A robot's wheel axle lies in a groove under a 30 mm wide suspension arm, and this part holds it there from below. The axle is 14.9 mm thick, with flats 13 mm apart; the lower flat is level and stands 0.8 mm below the arm's face. Measured from the axle's centre line at the middle of the arm's width, the arm has M6 threads 8 mm either way along the axle and 15 mm either way across it. The motor tries to turn the axle with 12 N m, and the wheel's overhang prises at it with 13 N m. A brake lies against the arm's outboard face, a rubber stop begins 33 mm ahead of the axle, and 20 mm is free below the flat. Quantity: 200 a year.

A plain bar does this, sawn from 6061-T6 flat and drilled: 30 mm along the axle, flush with the arm, 44 mm across and 12 mm thick. Four 6.6 mm holes match the threads.

Because the flat stands proud, the bar never touches the arm, and it carries the full pull of the screws in bending. At 5 N m an M6 screw pulls about 5 / (0.2 × 0.006) = 4.2 kN. Two on each side, about 13 mm from the centre of pressure on their half of the flat, make 110 N m. Over 30 × 12² / 6 = 720 mm³ that is 153 MPa, against a yield near 275. An 8 mm bar would see 344 MPa and bend.

The four screws press with 16.7 kN on a flat that reaches 3.6 mm either side of centre. That resists about 60 N m before the flat rocks, five times the motor's torque.

CAD program (FreeCAD, mm):

```python
"""Axle clamp. The origin is the middle of its top face, which bears on the axle's lower flat; x runs along the axle."""

import FreeCAD as App
import Part
from FreeCAD import Vector


def pair(x, y):
    return [(x, y), (-x, y)]


def four(x, y):
    return pair(x, y) + pair(x, -y)


CLEAR = {3: 3.4, 4: 4.5, 5: 5.5, 6: 6.6, 8: 9}
ARM_W = 30
CLAMP, CLAMP_HOLES = (ARM_W, 44, 12), four(8, 15)  # its screws are tightened crosswise to 5 N m


def rounds(points, d, z0, z1):
    """A cylinder from z0 to z1 at each point."""
    return [Part.makeCylinder(d / 2, z1 - z0, Vector(x, y, z0)) for x, y in points]


clamp = Part.makeBox(*CLAMP, Vector(-CLAMP[0] / 2, -CLAMP[1] / 2, -CLAMP[2]))
result = clamp.cut(rounds(CLAMP_HOLES, CLEAR[6], -CLAMP[2] - 1, 1))
Part.show(result)
```
